- Two fingers hold this ring to pull up a pipette's button and to turn it when setting the volume.
- Seat: a spigot on the button, 15.6 mm across at its foot and 15.5 mm at its top. Two flats on it are 14.64 mm apart at the foot and 14.56 mm at the top.
- Above the seat's shelf there are 3.4 mm, closed by a cap that is fitted afterwards. Shelf and cap are 17.6 and 17.4 mm across.
- Pulling up takes about 4.5 N and turning 15 N mm. The ring must not slip round on the button.
- Gloves may be wet, and staff wipe the ring with 70% ethanol.
- The hand should find no sharp edge.
- 50,000 a year.

Wet gloves need something to hold, though the forces are small: 15 N mm at a radius of 9.2 mm is 1.6 N. Polypropylene bears the ethanol and suits injection moulding.

- **Outside:** 18.4 mm across at mid-height and 18 mm at both rims. The crown stands proud of shelf and cap, so fingers can pull on it. It also lets the ring leave a mould parted round its middle. The rims stand 0.2 mm proud of the shelf and 0.3 mm proud of the cap, where the hand would find bare corners, so both are rounded to a radius of 0.2 mm. The flat ends that remain are 17.6 mm across, as wide as the shelf.
- **Ridges:** 48 shallow ones, 0.1 mm deep and 1.2 mm apart. They run along the axis, across the turning force, and release from both mould halves. They are too shallow to hold dirt or feel sharp.
- **Bore:** it follows the spigot with 0.07 mm all round, so the ring drops on by hand. Two inner flats take the torque.
- **Height:** 3.4 mm fills the space between shelf and cap. These hold the ring, which therefore needs no clip of its own.

The model, in build123d:

```python
"""Grip ring."""

import math
from build123d import *

BUTTON_R = 9.2
GRIP_H = 3.4
RIM_R = 0.2  # rounds both outer rims, which the hand finds
CUT, KEEP = Mode.SUBTRACT, Mode.INTERSECT


def outline(*points):
    """A face through corners; a corner given as a list is a run of spline points."""
    runs = [p if isinstance(p, list) else [p] for p in points]
    edges = [Edge.make_spline([Vector(p) for p in run]) for run in runs if len(run) > 1]
    edges += [Edge.make_line(a[-1], b[0]) for a, b in zip(runs, runs[1:] + runs[:1])]
    return Face(Wire(edges))


def turn(*points, x=0, mode=Mode.ADD):
    """Revolves an outline of (radius, height) about an upright axis."""
    return revolve(Pos(x, 0) * (Plane.XZ * outline(*points)), Axis((x, 0, 0), (0, 0, 1)), mode=mode)


def across(points, y0, y1, mode=Mode.ADD):
    """Extrudes a side outline of (x, height) from y0 to y1."""
    return extrude(Pos(0, y0, 0) * (Plane.XZ * outline(*points)), abs(y1 - y0), (0, y1 - y0, 0), mode=mode)


def polar(r, angle):
    return r * math.cos(math.radians(angle)), r * math.sin(math.radians(angle))


def star(count, *steps):
    """A toothed plan: steps are (radius, share of the pitch)."""
    return outline(*(polar(r, (k + share) * 360 / count) for k in range(count) for r, share in steps))


# the rims are rounded in short steps that follow the ridges, within 0.01 mm of a true arc
rim = [(RIM_R + z, BUTTON_R - 0.18 - RIM_R + r) for r, z in (polar(RIM_R, a) for a in (-90, -62, -34, -7))]
crown = *rim, (GRIP_H / 2, BUTTON_R), *[(GRIP_H - z, r) for z, r in rim[::-1]]
with BuildPart() as ring:
    loft([Pos(0, 0, z) * star(48, (r, 0), (r - 0.1, 0.5)) for z, r in crown], ruled=True)
    with BuildPart(mode=CUT):
        turn((0, 0), (7.87, 0), (7.82, GRIP_H), (0, GRIP_H))
        across([(-7.39, 0), (7.39, 0), (7.35, GRIP_H), (-7.35, GRIP_H)], -9, 9, mode=KEEP)

result = ring.part
```
